Between a relay's magnet and its 250 V contacts we need an insulating slider. Measure x from the barrier's contact-side face, positive toward the contacts; heights from the board.

At rest the armature's leg is at x -0.9, height 14.8, and the contact leaf at x 6.1, height 15.9. The slider moves 0.8 and pushes with 1.1 N. The leaf has a 1.4 hole at height 16.15 to carry that end. The leg's tail has a 1.3-wide fork.

The slider crosses two walls. The barrier, 1.1 thick, has a slot with its floor at 11.75, 3.6 wide there and open above. The cover's partition, x 0.75 to 2.05, has a slot at least 4 wide from its lower end at 8 up to 15.8. Paths through both must stay over 8 mm. The slider must stay in place before the armature is fitted. Output: 5,000,000 a year.

Length is what counts here: 7.0 mm from the armature's leg to the leaf. An injection moulding in glass-filled V-0 PBT holds it. The heel and the shoulder's crest, which touch leg and leaf, are both rounded, so small tilts hardly change it.

A shield of 10.4 × 8.6 mm, 0.8 mm thick, sits on the contact side of the partition. It overlaps the slot by 2.1 mm a side, which lengthens every path through. The mould parts at its flat face.

Ribs 0.9 mm thick replace a solid body, so the part cools evenly. A 1.1 mm nose enters the leaf's hole, and a skid runs 0.08 mm above the slot's floor. A tongue, which the draft thins to 0.82 mm, fits the fork with 0.24 mm a side. A small hook underneath hangs 0.1 mm in front of the barrier and stops the slider from backing out until the armature is in.

The part in CadQuery (millimetres):

```python
"""Card. Origin where the nose's axis meets the shield; the nose points along z, and x is up in the relay.

In the brief's terms the origin is at x 3.1, height 16.15. The constants in _X run the other way, toward the magnet,
from the relay's middle: the barrier's contact-side face is at -2.2 there. Those in _Z are heights from the board.
"""

from math import atan, degrees, radians, sin, tan
import cadquery as cq

DRAFT, ROOT_R = 0.5, 0.2  # of the mouldings' walls and inside corners
FIXED_X = -12.7
MOVING_X = FIXED_X + 5
PIN_T = 0.3
YOKE_X = 0.2
CORE_X = 7.45
POLE_Z = 22.3
POLE_D = 6.7
ARM_T = 0.9
LEG_W = 3.2
SWING, ARM_BEND = 6, 80
RESIDUAL_GAP = 0.05
POLE_DROP = 0.1  # it closes past level, onto the pole's far rim, where the pole's height hardly changes the stroke
EDGE_Z = POLE_Z + POLE_DROP - RESIDUAL_GAP
TILT = SWING - degrees(atan(POLE_DROP / (CORE_X + POLE_D / 2 - YOKE_X)))
MOVING_T = 0.15
MOVING_LEAN = 1
MOVING_FOOT_Z = 2.2
BLADE_Z = 24.1
NOSE_Z = 16.15
NOSE_D = 1.1
NOSE_L = 4.25
SHOULDER_T = 1.2
SHIELD_W, SHIELD_H, SHIELD_Z, SHIELD_BEVEL = 8.6, 10.4, 14.8, (1.2, 0.25)
CARD_X, SHIELD_T = -5.3, 0.8  # clear of the partition and thick enough to fill
WEB_T, WEB_H, WEB_Z, WEB_CHAMFER = 0.9, 4.9, 15.45, (2.6, 2.1)
STEM_H, STEM_Z = 3.6, 13.6
TONGUE_L = 0.6
HOOK_L = 3
HOOK_H = 0.4
PUSH_Z, HEEL_Z = 15.9, 14.8  # in line with the closed armature's push, so that the card's pitch costs no stroke


def climb(start, *legs):
    """Middle line (x, z) of an upright strip; each leg is its lean toward +x and the height where it ends."""
    path = [start]
    for lean, top in legs:
        x, z = path[-1]
        path.append((x + (top - z) * tan(radians(lean)), top))
    return path


MOVING_PATH = climb(((PIN_T + MOVING_T) / 2, MOVING_FOOT_Z), (0, 5.3), (-19, 8.3), (MOVING_LEAN, BLADE_Z))
LEAF = cq.Location(cq.Vector(MOVING_X + MOVING_PATH[-1][0], 0, BLADE_Z), cq.Vector(0, 1, 0), MOVING_LEAN)
SHOULDER_L = CARD_X - (LEAF * cq.Location(cq.Vector(MOVING_T / 2, 0, PUSH_Z - BLADE_Z))).toTuple()[0][0]
LEG_SLOPES = radians(ARM_BEND + TILT), radians(ARM_BEND + TILT - SWING)
HEEL_XS = [YOKE_X - (EDGE_Z - HEEL_Z) / tan(slope) - ARM_T / sin(slope) for slope in LEG_SLOPES]
HEEL_L = HEEL_XS[0] - CARD_X


def block(length, width, end, x=0):
    """Extrudes a rectangle centred at x from z = 0 to the end height; it narrows that way by the draft."""
    one = cq.Workplane("XY").rect(length, width).extrude(abs(end), taper=DRAFT)
    if end < 0:
        one = one.rotate((0, 0, 0), (1, 0, 0), 180)
    return one.translate((x, 0, 0))


skid_z = STEM_Z - (STEM_H - WEB_T) / 2

# upright web, shoulder with a low crest that pushes the blade, and nose
web_l = SHOULDER_L - 0.15
web_x = WEB_Z - NOSE_Z - WEB_H / 2
slope = tan(radians(DRAFT))
head_x = web_x + web_l * slope + WEB_CHAMFER[0]
foot_z = web_l - WEB_CHAMFER[1]
foot_x = web_x + foot_z * slope
corner = (
    cq.Workplane("XZ")
    .polyline([(foot_x, foot_z), (head_x, web_l), (head_x, web_l + 1), (foot_x - 1, web_l + 1), (foot_x - 1, foot_z)])
    .close()
    .extrude(WEB_T, both=True)
)
web = block(WEB_H, WEB_T, web_l, WEB_Z - NOSE_Z).cut(corner)
shoulder = (
    block(SHOULDER_T, LEG_W, SHOULDER_L)
    .faces(">Z").edges("<X").fillet(PUSH_Z - NOSE_Z + SHOULDER_T / 2 - 0.05)
    .faces(">Z").edges(">X").fillet(NOSE_Z - PUSH_Z + SHOULDER_T / 2 - 0.05)
)
nose = cq.Workplane("XY").circle(NOSE_D / 2).extrude(NOSE_L).faces(">Z").edges().fillet(0.35)

# shield
shield = (
    cq.Workplane("XY", origin=(SHIELD_Z - NOSE_Z, 0, 0))
    .placeSketch(cq.Sketch().rect(SHIELD_H, SHIELD_W).vertices().fillet(1.5))
    .extrude(-SHIELD_T)
    .faces("<Z").edges().chamfer(SHIELD_BEVEL[1], SHIELD_BEVEL[0])
)

# stem: a tongue for the armature's fork, a round heel for its leg and a skid for the barrier's slot
stem = block(STEM_H, WEB_T, -HEEL_L - TONGUE_L, STEM_Z - NOSE_Z)
heel = block(WEB_T, LEG_W, -HEEL_L, HEEL_Z - NOSE_Z).faces("<Z").edges("|Y").fillet(0.4)
skid = block(WEB_T, LEG_W, -HEEL_L - TONGUE_L, skid_z - NOSE_Z)
# a hook under it drops in front of the barrier, and holds the card against the blade until the armature is in
hook = block(2 * HOOK_H, WEB_T, -HOOK_L, STEM_Z - STEM_H / 2 - NOSE_Z)

card = web.union(shoulder).union(nose).union(shield).union(stem).union(heel).union(skid).union(hook)
roots = [edge for face in card.faces("|Z").vals() for wire in face.innerWires() for edge in wire.Edges()]
card = card.newObject(roots).fillet(ROOT_R)

result = card
```
